Where each arm of a spray drone enters the body, a gap round the tube would let in rain and wash water; this part closes it. Taking the body's face as datum, an octagonal spigot sticks out 12 mm, tapering from 49 to 48.7 mm across flats, with 12 mm corner radii. From its end an octagonal tube, 39.9 mm across flats with 6 mm corners, runs on outward. Nothing moves in use, but the part is pushed along the tube during assembly and must come off for service. Spray chemicals and sunlight reach it. The yearly need is 24,000.

A stretched rubber boot seals both octagons without a clamp or adhesive, and EPDM stands sun, water and most sprays thinned with water. Oils and the hydrocarbon solvents in some sprays swell it, so these must be washed off after work, and a collar that has swollen or gone slack must be replaced. It is 16 mm long. The first 10.5 mm fit over the spigot with an opening of 47.8 mm, about 1 mm undersize; the last 5.5 mm grip the tube at 38.9 mm, also 1 mm undersize. The step between the two openings butts against the spigot's end, so the collar finds its own place, 1.5 mm clear of the body's face. Outside it is round, 57 mm across, which leaves about 4.6 mm of rubber over the spigot's flats. The outer end is bevelled by 2 mm, and 48 shallow grooves run along the outside. Grooves and openings all run lengthwise, so a simple press mould parted at the inner face releases it.

CAD program (CadQuery, mm):

```python
"""Root collar. A ribbed boot, stretched over the body's spigot and the tube.

x runs outward along the arm from the collar's inner face, which lies 1.5 mm outside the body's face.
SPIGOT_END_R and COLLAR_R are measured from the drone's centre."""

import math
import cadquery as cq

SPIGOT_END_R = 180
SOCKET_BORE_AF, TUBE_PLAY = 40.2, 0.3            # the play takes up the scatter of extrusion and moulding
TUBE_AF = SOCKET_BORE_AF - TUBE_PLAY
TUBE_CORNER = 6
COLLAR_D, COLLAR_R, COLLAR_L, COLLAR_RIBS = 57, 169.5, 16, 48
SOCKET_AF = 49
SOCKET_CORNER = 12


def polar(r, angle):
    return r * math.cos(math.radians(angle)), r * math.sin(math.radians(angle))


def octagon(across_flats):
    return [polar(across_flats / 2 / math.cos(math.pi / 8), 22.5 + 45 * k) for k in range(8)]


def octagon_bar(across, corner, start, end):
    """An octagon with round corners, drawn along x."""
    return (
        cq.Workplane("YZ", origin=(start, 0, 0))
        .polyline(octagon(across))
        .close()
        .extrude(end - start)
        .edges("|X")
        .fillet(corner)
    )


seat = SPIGOT_END_R - COLLAR_R
grooves = (
    cq.Workplane("YZ")
    .polarArray(COLLAR_D / 2, 0, 360, COLLAR_RIBS)
    .circle(0.8)
    .extrude(COLLAR_L)
)
collar = (
    cq.Workplane("YZ")
    .circle(COLLAR_D / 2)
    .extrude(COLLAR_L)
    .faces(">X")
    .chamfer(2)
    .cut(grooves)
    .cut(octagon_bar(SOCKET_AF - 1.2, SOCKET_CORNER, 0, seat))
    .cut(octagon_bar(TUBE_AF - 1, TUBE_CORNER, seat, COLLAR_L))
)

result = collar
```
